- Closes the air splitter's housing on the cuff of a therapy glove, and shows a label of 50 x 23 mm that fingers must not peel off.
- Datum: the splitter's middle, z = 0 at its axis, where cover and base meet; y toward the fingers.
- Base: outline 59 x 32 mm with R 8 corners, 1.6 mm walls. It has 2 mm locating holes, 5.9 mm deep, at (±14, 11).
- Two 2.2 mm thread-forming screws come up from the base at (±6, -8.6) and reach z = 5.
- Splitter: 7.4 mm rod along x, 52 mm long.
- Tubes: four of 5 mm leave forward at x = ±7 and ±21, free to splay. Rearward, a 5 mm tube at x = -18 and a 6 mm hose at x = 18 must be held against tugs beyond y = -7.
- Knocks from furniture, sweat, wiping.
- One a set: 30,000 a year.

The outside should be smooth and free of screws, so everything that fastens this cover hangs from its ceiling. It is an ABS moulding with 1.6 mm walls, 9 mm high, its top edge rounded by 2 mm against knocks.

Two posts, 4.8 mm at the root, carry 1.7 mm pilot holes. They run 7.4 mm down from the ceiling to the joint, so the screws go 5 mm in, some 3 mm of it full thread behind the point, and never touch the top. Two tapered pins, 1.8 mm thick and 2.5 mm long, find the base's holes before the screws bite.

Ribs at x = ±12.5 keep the splitter down with 0.1 mm of play. Two further ribs and the rear wall press on hose and rear tube, 0.15 mm a side, and so hold a tug. The front openings are 5.6 mm.

The label lies in a field 51 x 24 mm, sunk 0.4 mm, so its edge is out of reach of a fingernail. The field's corners are R 4, so the label's are cut to R 3.5: square ones would lie up on the rim. Under the field 1.2 mm of wall remain.

CAD program (CadQuery, mm):

```python
"""Manifold cover, in the manifold's frame: z = 0 is the base's underside; the splitter's axis and the joint lie at z = 7.5."""

import math
import cadquery as cq

PLAY, LEAD_IN, DRAFT = 0.1, 0.3, 1  # a side; for all mouldings
MANIFOLD_L, MANIFOLD_W, MANIFOLD_H, MANIFOLD_R, MANIFOLD_WALL, PORT_H = 59, 32, 16.5, 8, 1.6, 7.5
FIELD_INSET, FIELD_DEPTH = 4, 0.4  # the sunk label field on the cover
PORT_PITCH, REAR_PORT_X, SADDLE_X, MANIFOLD_SCREW = 14, 18, 12.5, (6, -8.6)
GALLERY_D = 7.4
GALLERY_L = 52
PORT_ROOT = 7
HOSE_CLAMP, HOSE_SQUEEZE = (11, 1.4), 0.15  # ribs that squeeze hose and thumb tube on their tails, as the rear wall does behind them
TUBE = (5, 3)
HOSE = (6, 4)
BARB_L = 6
VALVE_SPLAY = {"index": (16, -19), "middle": (8, -7), "ring": (0, 6), "little": (-8, 20)}  # one name for each front tube; the angles are those of the valves beyond and shape nothing here
SCREW_PILOT = 1.7


def turned(points, at):
    """A body of revolution about z from (radius, z) points."""
    return cq.Workplane("XZ", origin=at).polyline(points).close().revolve(360, (0, 0, 0), (0, 1, 0))


def aim(at, direction):
    """A place whose z points along direction."""
    return cq.Plane(origin=at, normal=direction)


def rod(d, length, place):
    return cq.Workplane(place).circle(d / 2).extrude(length)


def slab(length, width, radius, z, height, taper=0, edge=0):
    """A round-cornered block from z, up or down; it narrows away from z by taper, and its top edge is rounded by edge."""
    block = (
        cq.Workplane("XY", origin=(0, 0, z))
        .placeSketch(cq.Sketch().rect(length, width).vertices().fillet(radius))
        .extrude(height, taper=taper)
    )
    return block.faces(">Z").edges().fillet(edge) if edge else block


def post(d, at, height, taper=DRAFT):
    """A boss or core pin, d across at its root at, up or down."""
    return turned([(0, 0), (d / 2, 0), (d / 2 - abs(height) * math.tan(math.radians(taper)), height), (0, height)], at)


def pilot(at, depth, d=SCREW_PILOT):
    """The cored hole for a thread-forming screw or a dowel, with a lead-in."""
    r, side = d / 2, math.copysign(1, depth)
    return turned([(0, 0), (r + LEAD_IN, 0), (r + 0.04, LEAD_IN * side), (r + 0.04 - abs(depth) * math.tan(math.radians(DRAFT * 0.6)), depth), (0, depth)], at)


def rib(length, width, at, height):
    return cq.Workplane("XY", origin=at).rect(length, width).extrude(height, taper=DRAFT * 0.6)


def ports():
    """The splitter's hose tails in the manifold's frame: name: (tube, place of the tail's root)."""
    front = {name: (TUBE, aim(((k - 1.5) * PORT_PITCH, PORT_ROOT, PORT_H), (0, 1, 0))) for k, name in enumerate(VALVE_SPLAY)}
    return {
        **front,
        "thumb": (TUBE, aim((-REAR_PORT_X, -PORT_ROOT, PORT_H), (0, -1, 0))),
        "hose": (HOSE, aim((REAR_PORT_X, -PORT_ROOT, PORT_H), (0, -1, 0))),
    }


GALLERY = aim((-GALLERY_L / 2, 0, PORT_H), (1, 0, 0))


def manifold_half(height):
    """A shell of the manifold from the tubes' level up, with its saddles for the splitter."""
    inside = height - MANIFOLD_WALL
    half = slab(MANIFOLD_L, MANIFOLD_W, MANIFOLD_R, PORT_H, height, DRAFT * 1.5, 2).cut(
        slab(MANIFOLD_L - 2 * MANIFOLD_WALL, MANIFOLD_W - 2 * MANIFOLD_WALL, MANIFOLD_R - MANIFOLD_WALL, PORT_H, inside, DRAFT * 1.5, 0.6)
    )
    for x in (-SADDLE_X, SADDLE_X):
        half = half.union(rib(1.2, GALLERY_D + 4, (x, 0, PORT_H + inside), -inside))
    for x in (-REAR_PORT_X, REAR_PORT_X):
        half = half.union(rib(*HOSE_CLAMP, (x, -PORT_ROOT - BARB_L / 3, PORT_H + inside), -inside))
    half = half.cut(rod(GALLERY_D + 2 * PLAY, GALLERY_L, GALLERY))
    for name, (tube, place) in ports().items():
        half = half.cut(rod(tube[0] + (0.6 if name in VALVE_SPLAY else -2 * HOSE_SQUEEZE), 14, place))
    return half


MANIFOLD_SCREWS = [(side * MANIFOLD_SCREW[0], MANIFOLD_SCREW[1]) for side in (-1, 1)]
DOWELS, DOWEL = [(side * PORT_PITCH, 11) for side in (-1, 1)], (1.8, 2.5)  # diameter, length


def label_field():
    return slab(MANIFOLD_L - 2 * FIELD_INSET, MANIFOLD_W - 2 * FIELD_INSET, MANIFOLD_R - FIELD_INSET, MANIFOLD_H, -FIELD_DEPTH)


ceiling = MANIFOLD_H - MANIFOLD_WALL
cover = manifold_half(MANIFOLD_H - PORT_H).cut(label_field())
for x, y in MANIFOLD_SCREWS:
    cover = cover.union(post(4.8, (x, y, ceiling), PORT_H - ceiling))
for x, y in DOWELS:
    cover = cover.union(post(2.6, (x, y, ceiling), PORT_H - ceiling))
    cover = cover.union(post(DOWEL[0], (x, y, PORT_H), -DOWEL[1], 3))
for x, y in MANIFOLD_SCREWS:
    cover = cover.cut(pilot((x, y, PORT_H), ceiling - PORT_H))

result = cover
```
